Two push rods move each foot of a walking robot. They act on a cross shaft over the heel, and that shaft is your part; we build 200 a year.

Datum: the middle of the foot, on the shaft's own axis.
- The foot's bracket holds the shaft over 26 mm, centred on the datum. Its bore is made to suit you, up to 18 mm.
- At each end sits a rod-end ball, 10 mm wide with a 6 mm bore, its middle 55 mm out. An M6 screw from outside clamps it to your end face.
- The ball's housing tilts up to 20° as the foot rolls, so the shaft must be slim beside it.

Each rod pushes or pulls with up to 2.75 kN, square to the shaft, together or against each other. Walking reverses a smaller load at every step. The shaft must not turn or creep in the bracket.

The shaft is a double cantilever. The ball's load acts 42 mm from the bracket, so a 16 mm seat sees 2,750 × 42 / 402 = 287 MPa. At 14 mm it would be 429 MPa, too much beside a press fit that is loaded at every step. Hence 16 mm, in 42CrMo4, turned, then hardened and tempered.

From the seat it tapers to 12 mm, which keeps the stress near 285 MPa along the way. The last 12 mm taper to 8.4 mm, to give the tilting rod end room. There, round the M6 thread, the stress rises to about 340 MPa if the screw's help is ignored. The steel bears that as a rare peak.

The seat alone is ground, for a press fit of about 0.035 mm. An 18 mm collar at one side stops it against the bracket, so it goes in from that side and centres itself. Both ends have M6 threads, 15 mm deep, and the end faces lie 100 mm apart.

CAD program (CadQuery, mm):

```python
"""Heel shaft. It tapers from its seat to both balls."""

import cadquery as cq

SLIM_OVER = 0.005
ROD_X = 55
ROD_BALL = 10
HEEL_SEAT, HEEL_FIT = 16, (-16, 13)  # the heel shaft's ground seat, from and to. Walking swings its stress there by 63 MPa each way; the drives' peak at the end of the range gives 290
stock = 0

end, seat = ROD_X - ROD_BALL / 2, HEEL_SEAT + SLIM_OVER + stock
profile = [(6, -end), (8.4, -end), (12, 12 - end), (seat, HEEL_FIT[0]), (seat, HEEL_FIT[1]), (HEEL_SEAT + 2, HEEL_FIT[1]), (HEEL_SEAT + 2, 15), (HEEL_SEAT - 0.5, 19), (12, end - 12), (8.4, end), (6, end), (6, end - 15), (0, end - 15), (0, 15 - end), (6, 15 - end)]
shaft = (
    cq.Workplane("XZ")
    .polyline([(d / 2, z) for d, z in profile])
    .close()
    .revolve(360, (0, 0, 0), (0, 1, 0))
)

result = shaft
```
